Riders read engine speed from this part at a glance, day or night, against a black dial. It turns through about 257 degrees and has to follow the throttle quickly.

From the spindle's axis: it is fixed to a brass hub with a 3.5 mm neck and a 5 mm shoulder, and the neck's lip is spun over it to 4.5 mm. The dial's long marks run from radius 26.5 to 32.5. A fixed pin, 1.6 mm in diameter, stands in its path at radius 21.5. The blade must rest against it at one end of the scale, and nothing else may touch it. A ring in front of the dial leaves a radius of 34 free.

Full-scale torque is only 0.28 N mm, and the instrument is mounted at any angle, so gravity must not shift the reading. 40,000 a year.

Weight and balance decide this one. I blank it from 0.4 mm aluminium, 5052, and paint it white against the dial.

The blade is 30 mm long, so its tip ends among the long marks, and it narrows from 2.5 to 1 mm. Alone it would pull with 675 mm³ x 0.4 mm x 2.68e-6 kg/mm³ x 9.81 = 0.007 N mm when horizontal, about 2.5% of full scale. A tail balances it: 6 mm wide and 15 long, its moment is 6 x 15² / 2 = 675 mm³, the same as the blade's. The round boss upsets that by only about 2%.

A longer, thinner tail would balance too, but it has to pass inside the pin, whose near side is at 20.7 mm. This one's corners sweep to 15.2, which clears by 5.5.

The boss is 7 mm across, with a 3.5 mm hole for the hub's neck, and gives the shoulder and spun lip metal to grip all round. The outer corners are rounded to 0.4 mm for the blanking die.

The model, in FreeCAD:

```python
"""Pointer."""

import FreeCAD as App
import Part
from FreeCAD import Vector

NECK_D = 3.5
POINTER_L = 30
POINTER_T = 0.4
ROOT_W = 2.5
TIP_W = 1
POINTER_BOSS_D, TAIL_L, TAIL_W = 7, 15, 6  # the tail balances the blade

# The boss is turned so that its seam lies under the blade
boss = Part.makeCylinder(POINTER_BOSS_D / 2, POINTER_T)
boss.rotate(Vector(0, 0, 0), Vector(0, 0, 1), 90)

blade_outline = Part.makePolygon([
    Vector(ROOT_W / 2, 0, 0),
    Vector(TIP_W / 2, POINTER_L, 0),
    Vector(-TIP_W / 2, POINTER_L, 0),
    Vector(-ROOT_W / 2, 0, 0),
    Vector(ROOT_W / 2, 0, 0),
])
blade = Part.Face(blade_outline).extrude(Vector(0, 0, POINTER_T))
tail = Part.makeBox(TAIL_W, TAIL_L, POINTER_T, Vector(-TAIL_W / 2, -TAIL_L, 0))

pointer = boss.multiFuse([blade, tail]).removeSplitter()
upright_edges = [e for e in pointer.Edges if e.BoundBox.ZLength > POINTER_T / 2]
pointer = pointer.makeFillet(POINTER_T, upright_edges)
pointer = pointer.cut(Part.makeCylinder(NECK_D / 2, POINTER_T + 2, Vector(0, 0, -1)))

result = pointer
Part.show(result)
```
